- Two hollow castings of a robot's forearm are bolted face to face. This part centres one on the other.
- Datum: the joint face.
- Rear casting: 76 mm bore, 13 mm deep, open to a hollow behind.
- Front casting: 80 mm bore, 4 mm deep, then a 60 mm opening for cables and hoses.
- Four M6 screws clamp the faces and carry the load; this part only sets the position.
- It can't be reached once the forearm is closed, so it must not wander.
- 600 a year.

With a bore in both castings, a loose ring centres them, and neither casting needs a raised spigot standing in the way when its face is milled.

The ring is turned from 6061 tube, the same metal family as the castings, so the fits don't change with heat. Its diameters are 75.96 and 79.96 mm, 0.04 mm under the bores.

The step between them holds the ring in place: its 2 mm lip rests on the rear casting's face, so the ring can't slip into the hollow, and the front casting shuts it in. It enters the rear bore by 7 mm. In front it is 3.9 mm high in a 4 mm seat, so the castings' faces always meet first.

A 70 mm bore stays outside the 60 mm cable opening, and its front edge is bevelled.

The model, in CadQuery:

```python
"""Spigot ring."""

import cadquery as cq

LEAD_IN = 0.5
FIT = 0.04
FORK_SPIGOT = 76

SPIGOT_RING = [(FORK_SPIGOT / 2 - 3, -7), (FORK_SPIGOT / 2 - LEAD_IN, -7), (FORK_SPIGOT / 2 - FIT / 2, -6), (FORK_SPIGOT / 2 - FIT / 2, 0),
               (FORK_SPIGOT / 2 + 2 - FIT / 2, 0),
               (FORK_SPIGOT / 2 + 2 - FIT / 2, 3.4), (FORK_SPIGOT / 2 + 2 - LEAD_IN, 3.9), (FORK_SPIGOT / 2 - 2, 3.9), (FORK_SPIGOT / 2 - 3, 2.9)]

result = cq.Workplane("XZ").polyline(SPIGOT_RING).close().revolve(360, (0, 0), (0, 1))
```
